A robot arm stands on a pedestal made of a 250 mm square tube between a base plate and a top plate, 172 mm apart. Eight of these pieces, two on each side of the tube, stiffen it against the arm's 6 kN m of overturning moment. The base plate reaches 100 mm out from each side of the tube. M16 bolts hold it down 73 mm out, at the middle of each side and at the corners, and are tightened from above. Welds run along the tube where it meets both plates. The pieces stand 85 mm either side of the middle. Production takes 800 a year.

What is missing between tube and plates is a stiff web that carries the plates' outer parts. A flat rib, laser-cut from 12 mm S235, does this at its full height of 172 mm, touching both plates and the tube.

It is 88 mm wide. That leaves 12 mm of base plate beyond it for the end of the weld, and it passes the line of the bolts, so the base cannot hinge between tube and bolt.

The two corners next to the tube are cut off by 8 mm. Without that, the rib would ride on the welds between tube and plates and not sit flush.

If the ribs carried the whole moment alone, the pairs on opposite sides would act 338 mm apart. Each rib would take 6,000 / 0.338 / 2 = 8.9 kN. Over the 80 x 12 mm left at its ends that is 9 MPa, so the rib is there for stiffness, not strength.

CAD program (build123d, mm):

```python
"""Riser rib."""

from build123d import *

RIB_T = 12
RISER_WALL = 8
RISER_H = 172
RISER_RIB_W = 88
Z = Vector(0, 0, 1)


def outline(points, r=0, plane=Plane.XY):
    with BuildSketch(plane) as sketch:
        with BuildLine():
            Polyline(*points, close=True)
        make_face()
        if r:
            fillet(sketch.vertices(), r)
    return sketch.sketch


snipe = RISER_WALL
with BuildPart() as part:
    extrude(outline([(snipe, 0), (RISER_RIB_W, 0), (RISER_RIB_W, RISER_H), (snipe, RISER_H), (0, RISER_H - snipe), (0, snipe)]), RIB_T, dir=Z)

result = part.part
```
